- Rear plate that carries one chamber's pipe connections and drain box. Two per cabinet, 570.7 mm apart in height; 120 a year.
- Origin: middle of the lower edge, outer face; x right seen from inside, z up.
- Posts: 12 inside the outer face; M6 studs at x ±215.5, z 152.5. Side panels 456 apart.
- Between the plates: a cover 6 thick, 277.7 high, lifted out without tools. A screwed cover, also 6 thick, stands on the upper plate.
- Bulkhead unions: 14 mm thread, x 169, z 195, 237 and 279.
- Probe lead: (-147, 87).
- Polypropylene drain box, welded on outside: 188 wide, 186 high, centred at (33, 119). Walls 6, the left one 12; a 6 mm weir from x 40, up to z 88.
- Drain pipes, welded in: 32 mm at (-12, 116.2), 40 mm at (98, 55).
- Load: a blocked box holds 2.1 l, 21 N.

Pipes, drain box and covers all meet in this plate. It must weld to the polypropylene box, so it is polypropylene too, routed from 12 mm sheet to 455 x 305 mm.

The thickness lets it hold the covers. Rebates 6.6 mm deep on the inside leave a 5.4 mm lip outside. The upper one is 6 mm high and the lower one 16, so a cover can be lifted over the lip beneath it and swung out. Both plates get both rebates, so one part serves both levels.

Grooves 2 mm deep trace the box's walls and weir. They are 0.4 mm wider than the walls, hold them in place for welding and leave 10 mm of plate.

The holes for the drain pipes have 0.2 mm of play for welding, and those for the unions 0.5. The probe's lead gets a 32 mm hole. Two stud holes at mid-height suffice, as even a full box adds only 21 N.

The model, in FreeCAD:

```python
"""Service plate."""

import FreeCAD as App
import Part
from FreeCAD import Vector
from math import radians, tan

SIDES = (-1, 1)

CLEAR = {3: 3.4, 4: 4.5, 5: 5.5, 6: 6.6, 8: 9}
WELD_PLAY = 0.2  # on the diameter of a pipe or ring that is welded into a cut hole
WIDTH = 480
KNEE_Z = 547
TILT = 10
SIDE_T = 12
COVER_T = 6
INNER_X = WIDTH / 2 - SIDE_T
SLOPE = App.Placement(Vector(0, 0, KNEE_Z), App.Rotation(Vector(1, 0, 0), 90 - TILT))  # x right, y up the slope, z out of the front
TUBE = 25
POST_X = INNER_X - TUBE / 2
AXIS_X, LOWER_S = -12, 298
PLATE = (455, 12, 305)
PLATE_Z = 430
COVER_LAP = 6
COVER_LIFT = 10
COVER_PLAY = 0.6
FINGER_D = 32
BULKHEAD_X = 169
BULKHEAD_Z = (279, 237, 195)
BULKHEAD_D = 14
BOX_X, BOX_Z, BOX, BOX_T, BOX_EDGE_R = 33, 26, (188, 77, 186), 6, 2
PROBE_WALL = 12
WEIR_X = 40
WEIR_H = 56
BOX_STEP, BOX_PLAY = 2, 0.2  # grooves and rebates locate the walls for welding
BOX_MIDDLE_Z = BOX_Z + BOX[2] / 2
BOX_INSIDE = (BOX[0] - BOX_T - PROBE_WALL, BOX[2] - 2 * BOX_T)
WEIR_SPAN = (WEIR_X - BOX_X - BOX_PLAY, WEIR_X - BOX_X + BOX_T + BOX_PLAY)
CABLE_HOLE = (-147, 87)
STUB_D = 32
DRAIN_V = -179
DRAIN_BEND_Y = 690
DRAIN_MOUTH = SLOPE.multVec(Vector(AXIS_X, LOWER_S + DRAIN_V, 0))
INLET_Z = DRAIN_MOUTH.z - (DRAIN_BEND_Y - DRAIN_MOUTH.y) * tan(radians(TILT)) - PLATE_Z
PIPE_D = 40
FITTING_STEP = 82
STACK_X = -66
OUTLET_X, OUTLET_Z = STACK_X + 2 * FITTING_STEP, 55


def drill(points, d, depth):
    """Holes that go in along -y from each (x, z) point."""
    return [Part.makeCylinder(d / 2, depth, Vector(x, 0, z), Vector(0, -1, 0)) for x, z in points]


def block(x, y, z):
    """A box between limits."""
    return Part.makeBox(x[1] - x[0], y[1] - y[0], z[1] - z[0], Vector(x[0], y[0], z[0]))


def box_grooves():
    """For a drain box's walls, and for its weir."""
    depth = (-BOX_STEP, 0)
    half_x, half_z = BOX[0] / 2 + BOX_PLAY, BOX[2] / 2 + BOX_PLAY
    ring = block((BOX_X - half_x, BOX_X + half_x), depth, (BOX_MIDDLE_Z - half_z, BOX_MIDDLE_Z + half_z))
    corners = [e for e in ring.Edges if e.BoundBox.YLength > BOX_STEP / 2]
    ring = ring.makeFillet(BOX_EDGE_R + BOX_PLAY, corners)
    x = BOX_X + (PROBE_WALL - BOX_T) / 2
    half_x, half_z = (side / 2 - BOX_PLAY for side in BOX_INSIDE)
    ring = ring.cut(block((x - half_x, x + half_x), depth, (BOX_MIDDLE_Z - half_z, BOX_MIDDLE_Z + half_z)))

    x0, x1 = (BOX_X + x for x in WEIR_SPAN)
    middle, r = (x0 + x1) / 2, (x1 - x0) / 2
    z0 = BOX_MIDDLE_Z - BOX_INSIDE[1] / 2
    z1 = z0 + WEIR_H
    weir = Part.Wire([
        Part.LineSegment(Vector(x1, 0, z0), Vector(x1, 0, z1)).toShape(),
        Part.Arc(Vector(x1, 0, z1), Vector(middle, 0, z1 + r), Vector(x0, 0, z1)).toShape(),
        Part.LineSegment(Vector(x0, 0, z1), Vector(x0, 0, z0)).toShape(),
        Part.Arc(Vector(x0, 0, z0), Vector(middle, 0, z0 - r), Vector(x1, 0, z0)).toShape(),
    ])
    return ring, Part.Face(weir).extrude(Vector(0, -BOX_STEP, 0))


b, t, high = PLATE
part = block((-b / 2, b / 2), (-t, 0), (0, high))
for span in ((0, COVER_LAP + COVER_LIFT), (high - COVER_LAP, high)):  # rebates that hold the covers
    part = part.cut(block((-b / 2, b / 2), (-t, COVER_T + COVER_PLAY - t), span))
for points, d in (([(s * POST_X, high / 2) for s in SIDES], CLEAR[6]), ([(BULKHEAD_X, z) for z in BULKHEAD_Z], BULKHEAD_D + 0.5),
                  ([CABLE_HOLE], FINGER_D), ([(AXIS_X, INLET_Z)], STUB_D + WELD_PLAY), ([(OUTLET_X, OUTLET_Z)], PIPE_D + WELD_PLAY)):
    part = part.cut(drill(points, d, t))
for groove in box_grooves():
    part = part.cut(groove)

result = part.removeSplitter()
Part.show(result)
```
